- Covers the opening through which a robot's cameras look forward, and hides what is behind it.
- Opening in a 1.5 mm steel wall: 39 mm high, 290 mm wide at the foot and 320 mm at the top.
- Datum: middle of the opening. A depth camera, 165 mm wide, looks through the pane there; its front is 5 mm behind the wall's inner face.
- A second camera has a 24 mm barrel, 123 mm to one side at mid-height, which must look out past the pane. A 32 mm collar behind it is glued to the pane, which alone holds this camera (25 g).
- Fitted from inside, with nothing showing in front.
- 15 to 35 °C, dry; 30 a year.

Acrylic is clear enough for a camera and comes in dark tints that hide the inside. The grade has to pass the depth camera's own light, which I will test on a sample. A laser cuts the outline and the hole in one go.

The pane follows the opening with a 6 mm lap above and below, which makes it 51 mm high and 302 to 332 mm wide. At the slanting ends the lap narrows from 7.4 mm at the foot to 4.1 mm at the top, which is still enough for the tape. The lap takes 0.5 mm foam tape on the wall's inner face. The tape also lets the acrylic move: about 0.2 mm at each end over 20 °C.

At 3 mm thick, pane and tape end 1.5 mm short of the depth camera. The barrel gets a 24.4 mm hole, so it passes freely and its collar still has nearly 4 mm of pane to sit on.

The part in CadQuery (millimetres):

```python
"""Sensor window. The middle of the opening lies at x = 0, y = 502, with y up; z = 0 is the pane's front face, which takes the tape."""

import cadquery as cq

WINDOW_Z, WINDOW_H, WINDOW_TOP, WINDOW_FOOT, PANE_T = 502, 39, 320, 290, 3
LENS_X, LENS_D = 123, 24  # the camera at the window's end


def window_outline(lap=0):
    return [(s * (w / 2 + lap), WINDOW_Z + u * (WINDOW_H / 2 + lap)) for s, w, u in ((-1, WINDOW_FOOT, -1), (1, WINDOW_FOOT, -1), (1, WINDOW_TOP, 1), (-1, WINDOW_TOP, 1))]


pane = (
    cq.Workplane("XY")
    .polyline(window_outline(6))
    .close()
    .moveTo(LENS_X, WINDOW_Z)
    .circle((LENS_D + 0.4) / 2)
    .extrude(-PANE_T)
)

result = pane
```
